- Forms the wall of a well that takes a 1000 mL bottle, 99 to 101 mm across, and keeps spills away from the magnets round it.
- Datum: top face of the floor boss, z = 0, on the well's axis.
- Floor boss: 105.8 across, rising from a plate face at z = -6. The floor's edge is 103 across. Its O-ring, 2 mm cord in a groove with a 102.8 floor, is centred at z = -2.85 and needs a 106 bore round it.
- Top plate: screwed down on posts that stand on the base plate and set its height. Socket 109 across, from z = 148 to its end at z = 158, then a 103 mouth. An O-ring in the socket, 2 mm cord in a groove 112 across, is centred at z = 153.
- Magnet cage outside: bore 109.2.
- The magnets should be as near the bottle as possible.
- Water, 70 % ethanol, 4 to 40 °C. 300 a year.

The wall must be non-magnetic and thin, because every millimetre pushes the magnets outward. I turn it from 6061 tube and anodise it. The bore is 103 mm, flush with mouth and floor, and the outside is 108.8 mm, so the wall is 2.9 mm.

At the lower end the bore opens to 106 mm for 5.7 mm. That makes the shoulder that stands on the boss. The skirt below it ends 0.3 mm above the plate, so the shoulder always lands first. The wall there is 1.4 mm.

The overall length is 163.5 mm, which leaves 0.2 mm of end play below the socket's end face. At 163.7 mm the upper end would touch that face, and a liner slightly over length would hold the top plate off its posts. Both O-rings seal on diameters, so the gap doesn't leak. Both edges that pass over an O-ring have a ramp 0.5 mm wide and 1.5 mm long, so they don't cut the cord.

The part in CadQuery (millimetres):

```python
"""Liner. Here z = 0 is the skirt's lower end, 5.7 mm below the brief's datum."""

import cadquery as cq

DRUM_H = 184
RIM_T = 8
BASE_SPIGOT = 4
TOP_SPIGOT = 10
BASE_T, TOP_T = RIM_T + BASE_SPIGOT, RIM_T + TOP_SPIGOT
WELL_D = 103
POST_H = DRUM_H - BASE_T - TOP_T
SOCKET_D, SOCKET_H, STEP_D, STEP_H, LINER_PLAY = 109, TOP_SPIGOT, 106, 5.7, 0.2
LINER_D = SOCKET_D - LINER_PLAY
FLOOR_H = 6
END_PLAY = 0.2  # below the socket's end face, so that the top plate lands on its posts
LINER_H = POST_H + SOCKET_H - FLOOR_H + STEP_H - END_PLAY
RAMP_W, RAMP_H = 0.5, 1.5  # on each edge that passes over an O-ring

liner = (
    cq.Workplane("XZ")
    .polyline([
        (STEP_D / 2 + RAMP_W, 0),
        (LINER_D / 2, 0),
        (LINER_D / 2, LINER_H - RAMP_H),
        (LINER_D / 2 - RAMP_W, LINER_H),
        (WELL_D / 2, LINER_H),
        (WELL_D / 2, STEP_H),
        (STEP_D / 2, STEP_H),
        (STEP_D / 2, RAMP_H),
    ])
    .close()
    .revolve(360, (0, 0, 0), (0, 1, 0))
)

result = liner
```
